A cast terminal box stands on a motor's flat top, and coolant must not get in under it. X runs to the rear and Y across, from the box's centre; sizes in mm.

- Foot outline at its underside: rear edge at X 21.9, sides at Y ±22.4, front corners at X −29.2, front bowed out to X −32.7. Corner radius 3.5.
- Two pads, which reach out to Y ±19.7 within X ±12, rest on the motor and hold the rest of the foot 1.15 above it.
- Hollows in the foot reach X −27.7, X 19.6 and Y ±19.6.
- A 4 mm dowel stands up at X −24, Y 0. Leads and screws pass within X ±19, Y ±17.
- When laid in place, the seal may not overhang the foot.
- Splashed with oil and coolant; opened only for repair.
- 20,000 a year.

The gap is fixed at 1.15 mm by the pads, so the sheet's thickness sets the squeeze. I take 1.5 mm nitrile: 0.35 / 1.5 is 23%, firm enough to seal without overloading the screws. Nitrile stands oil, and a steel-rule die cuts the shape in one stroke.

The outline follows the foot, about 0.1 mm inside it all round, so nothing overhangs before the screws are tightened. One large opening from X −27.8 to 19.5 and Y ±18.3 passes the dowel, leads and screws.

Beside the pads the opening widens to Y ±19.8, which keeps rubber from under the metal contact by 0.1 mm. That leaves a strip 2.5 mm wide there. The narrowest strip is at the rear, 2.3 mm, almost all of it on flat metal.

The model, in build123d:

```python
"""Pedestal gasket."""

import math
from build123d import *

PEDESTAL_FOOT = (-33, -29.5, 22, 22.5)  # nose, front corners, rear, half width of the raw casting; its sides lean in, so the machined underside is 0.1 to 0.3 smaller
FOOT_PADS, FOOT_OPENING = (12, 19.7), (-27.8, 19.5, 18.3)  # half sizes of the pads that limit its gasket's squeeze; that gasket's front, rear and half width inside
FOOT_GASKET_T = 1.5


def outline(points, plane=Plane.XY):
    """A closed figure through points; a third number rounds that corner."""
    if sum(a[0] * b[1] - b[0] * a[1] for a, b in zip(points, [*points[1:], points[0]])) < 0:
        points = points[::-1]
    with BuildSketch() as figure:
        Polygon(*[p[:2] for p in points], align=None)
        for radius in sorted({p[2] for p in points if len(p) == 3}):
            corners = [p[:2] for p in points if p[2:] == (radius,)]
            fillet([v for v in figure.vertices() if any(math.dist((v.X, v.Y), c) < 1e-4 for c in corners)], radius)
    return plane * figure.sketch.face()


def mirrored(points):
    """The points and their mirror images across the X axis, in one round."""
    return [*points, *[(p[0], -p[1], *p[2:]) for p in reversed(points)]]


def pedestal_plan(sizes, height, corner):
    nose, front, rear, half = sizes
    with BuildSketch(Plane.XY.offset(height)) as plan:
        with BuildLine():
            Polyline((front, half), (rear, half), (rear, -half), (front, -half))
            ThreePointArc((front, -half), (nose, 0), (front, half))
        make_face()
        fillet(plan.vertices(), corner)
    return plan.sketch


def pedestal_gasket_plan():
    (nose, front, rear, half), (first, last, side), (x, y) = PEDESTAL_FOOT, FOOT_OPENING, [v + 0.1 for v in FOOT_PADS]
    with BuildSketch() as plan:
        add(pedestal_plan((nose + 0.4, front + 0.4, rear - 0.2, half - 0.2), 0, 3.3))
        add(outline(mirrored([(first, side, 1.5), (-x, side), (-x, y), (x, y), (x, side), (last, side, 1.5)])), mode=Mode.SUBTRACT)
    return plan.sketch


with BuildPart() as gasket:
    extrude(pedestal_gasket_plan(), FOOT_GASKET_T)

result = gasket.part
```
